- Job: joins the removable nose of a drone to its pod, on the port side, from keel to crown.
- Datum: the seam between pod and nose. Heights are from the ground.
- Shape there: the pod is about 270 mm wide and 250 mm high, and narrows toward the nose.
- Pod side: a bonded strip whose inner face lies 1.5 mm under the outer surface. Four M4 screws, 10 mm behind the seam, at 406, 443, 480 and 517 mm.
- Nose side: a 1.5 mm wall. Four M4 screws, 10 mm ahead of the seam, at 349, 375, 432 and 554 mm.
- Nuts: bonded inside, with 12 mm round bases.
- Room: a frame stands 26 mm behind the seam.
- Load: air and inertia of the nose shell, under 200 N.
- The nose comes off often. Rain gets in at the seam.
- 24 a year.

A narrow strap under the seam does the job: half of it is bonded inside the pod, and the nose slides over the other half.

The strap is 40 mm wide. The screws stand 10 mm from the seam, so a 12 mm nut base keeps 4 mm to the seam and 4 mm to the strap's edge. Its rear edge stays 6 mm clear of the frame.

Its outer face lies 1.6 mm under the surface. That leaves 0.1 mm for glue under the pod's strip and the same gap under the nose wall, so both outer surfaces stay flush. With four screws on the nose side to share under 200 N, 0.8 mm sheet is enough.

The strap curves round the section and also narrows forward, so a plain bend won't fit. It is cut flat by laser and pressed over a tool. 6061 in the soft T4 temper takes that shape without cracking. The eight holes are 4.5 mm.

The part in CadQuery (millimetres):

```python
"""Port nose land. A strap inside the front end of the pod's bonded strip, on which the nose sits.

X runs forward, y to port from the pod's middle plane, and z up from the ground. The seam lies at x = 1660.
"""

import math
import cadquery as cq

GLUE = 0.1  # bond line
CLEAR = {3: 3.4, 4: 4.5, 5: 5.5, 6: 6.6, 8: 9, 10: 10.2}  # holes for screws
POD = [(-830, 146, 830, 990), (-790, 152, 752, 985), (-750, 159, 684, 980), (-700, 168, 614, 974), (-640, 179, 550, 969), (-550, 192, 478, 970), (-450, 202, 430, 974),
       (-350, 207, 406, 966), (-200, 210, 396, 945), (0, 210, 386, 917), (350, 210, 370, 874), (700, 209, 355, 823), (1000, 202, 342, 777), (1250, 187, 332, 723),
       (1450, 166, 325, 659), (1650, 136, 319, 572), (1800, 106, 315, 486), (1940, 72, 312, 392)]
POD_WALL = 0.6
LAND_WALL = 0.8  # strip that the covers are screwed to
LAND_OUT = POD_WALL + GLUE
LAND_IN = LAND_OUT + LAND_WALL
NOSE_WALL = LAND_IN
NOSE_LAND = (NOSE_WALL + GLUE, NOSE_WALL + GLUE + LAND_WALL)  # depths of the strap under the nose's seam
LAND_WIDE = 20
CHINE, SHOULDER = 52, 58  # reach of the lower and the upper corner
DEADRISE, CROWN, TUMBLEHOME, RIDGE = 0.055, 0.13, 0.055, 22  # slopes of belly, deck and sides; the rounding on keel and crown
NOSE_X = 1660
COVER_EDGE = 10  # screws from a cover's edge


def between(a, b, share):
    return a + (b - a) * share


def spaced(a, b, count):
    return [between(a, b, k / (count - 1)) for k in range(count)]


def curve(points):
    return cq.Edge.makeSpline(points, parameters=list(range(len(points))))


def closed(*runs):
    """A wire of splines through each run of points, with straight lines from run to run."""
    lines = [cq.Edge.makeLine(a[-1], b[0]) for a, b in zip(runs, [*runs[1:], runs[0]])]
    return cq.Wire.assembleEdges([*(curve(run) for run in runs), *lines])


def pod_bends():
    """Second derivatives of the fair lines through the pod's rows."""
    xs, n = [row[0] for row in POD], len(POD)
    steps, columns = [b - a for a, b in zip(xs, xs[1:])], []
    for column in (1, 2, 3):
        slopes = [(b[column] - a[column]) / h for a, b, h in zip(POD, POD[1:], steps)]
        carry, bends = [0] * n, [0] * n
        for i in range(1, n - 1):
            pivot = 2 * (steps[i - 1] + steps[i]) - steps[i - 1] * carry[i - 1]
            carry[i], bends[i] = steps[i] / pivot, (6 * (slopes[i] - slopes[i - 1]) - steps[i - 1] * bends[i - 1]) / pivot
        for i in range(n - 2, 0, -1):
            bends[i] -= carry[i] * bends[i + 1]
        columns.append(bends)
    return columns


POD_BENDS = pod_bends()


def pod_polygon(x):
    """The control polygon of the port half of the pod's section, keel to crown."""
    i = max(k for k, row in enumerate(POD[:-1]) if row[0] <= x)
    h = POD[i + 1][0] - POD[i][0]
    t = (x - POD[i][0]) / h
    half, keel, crown = (between(POD[i][c + 1], POD[i + 1][c + 1], t) - h * h * t * (1 - t) * ((2 - t) * b[i] + (1 + t) * b[i + 1]) / 6 for c, b in enumerate(POD_BENDS))
    size = math.tanh((crown - keel) / 260)
    low, high, top = CHINE * size, SHOULDER * size, half - TUMBLEHOME * (crown - keel)
    z0, z1 = keel + DEADRISE * half, crown - CROWN * top
    return [(0, keel), (RIDGE, keel + DEADRISE * RIDGE), (max(half - low, 1.5 * RIDGE), z0 - 0.3 * DEADRISE * low - 1), (half, z0 + 2), (half + 1, z0 + low), (between(half, top, 0.35), (z0 + z1) / 2),
            (top + 5, z1 - high), (top, z1), (max(top - high, 1.5 * RIDGE), between(crown, z1, 0.45)), (RIDGE, crown - DEADRISE * RIDGE), (0, crown + 1)]


def pod_surface(x, u):
    """u runs from the keel (0) up the port side to the crown (10) and down the starboard side."""
    polygon, k = pod_polygon(x), math.floor(u)
    t, y, z = u - k, 0, 0
    for i, weight in enumerate(((1 - t) ** 3, 3 * t**3 - 6 * t * t + 4, 1 + 3 * t * (1 + t - t * t), t**3), k - 1):
        p = polygon[10 - abs(i % 20 - 10)]
        y, z = y + weight / 6 * p[0] * (1 if i % 20 < 10 else -1), z + weight / 6 * p[1]
    return y, z


def pod_normal(x, u):
    (y0, z0), (y1, z1), (ya, za), (yb, zb) = pod_surface(x, u - 0.01), pod_surface(x, u + 0.01), pod_surface(x - 0.5, u), pod_surface(x + 0.5, u)
    dy, dz = y1 - y0, z1 - z0
    normal = (dy * (zb - za) - dz * (yb - ya), dz, -dy)
    return [c / math.hypot(*normal) for c in normal]


def pod_point(x, u, depth=0):
    """The point of the section at x that lies depth under the pod's surface."""
    (y, z), (nx, ny, nz) = pod_surface(x, u), pod_normal(x, u)
    return cq.Vector(x, y - ny * depth / (1 - nx * nx), z - nz * depth / (1 - nx * nx))


def pod_line(x, depth, u0, u1):
    return [pod_point(x, u, depth) for u in spaced(u0, u1, 2 * (u1 - u0) + 1)]


def pod_shell(x0, x1, outer, inner, u0=-1, u1=11):
    """The wall between two depths."""
    return cq.Solid.makeLoft([closed(pod_line(x, outer, u0, u1), pod_line(x, inner, u0, u1)[::-1]) for x in spaced(x0, x1, 5)])


def pod_u(x, value, u0=2, u1=8):
    """Where between u0 and u1 the section at x has that z."""
    for _ in range(30):
        u = (u0 + u1) / 2
        u0, u1 = (u, u1) if pod_surface(x, u)[1] < value else (u0, u)
    return u


def spots(side):
    """(x, u) on the port half, from x and z on its side."""
    return [(x, pod_u(x, z)) for x, z in side]


HALF_GAP = 0.15  # each half stays this far from the middle plane
POD_SCREW = 4
NOSE_SCREWS = spots([(NOSE_X + COVER_EDGE, z) for z in (349, 375, 432, 554)])
NOSE_RING_SCREWS = spots([(NOSE_X - COVER_EDGE, z) for z in spaced(406, 517, 4)])


def bore(x, u, d, depth=14):
    """A hole square to the skin."""
    skin = cq.Plane(origin=(x, *pod_surface(x, u)), normal=tuple(pod_normal(x, u)))
    return cq.Workplane(skin).workplane(offset=-depth).circle(d / 2).extrude(2 * depth)


NOSE_LAND_SPAN = (NOSE_X - LAND_WIDE, NOSE_X + LAND_WIDE)

wall = pod_shell(NOSE_LAND_SPAN[0] - 12, NOSE_LAND_SPAN[1] + 12, *NOSE_LAND)
port = cq.Workplane("XY", origin=(NOSE_LAND_SPAN[0], HALF_GAP, 0)).box(2 * LAND_WIDE, 300 - HALF_GAP, 1200, centered=False)
land = cq.Workplane(obj=wall).intersect(port)
for x, u in NOSE_SCREWS + NOSE_RING_SCREWS:
    land = land.cut(bore(x, u, CLEAR[POD_SCREW]))

result = land
```
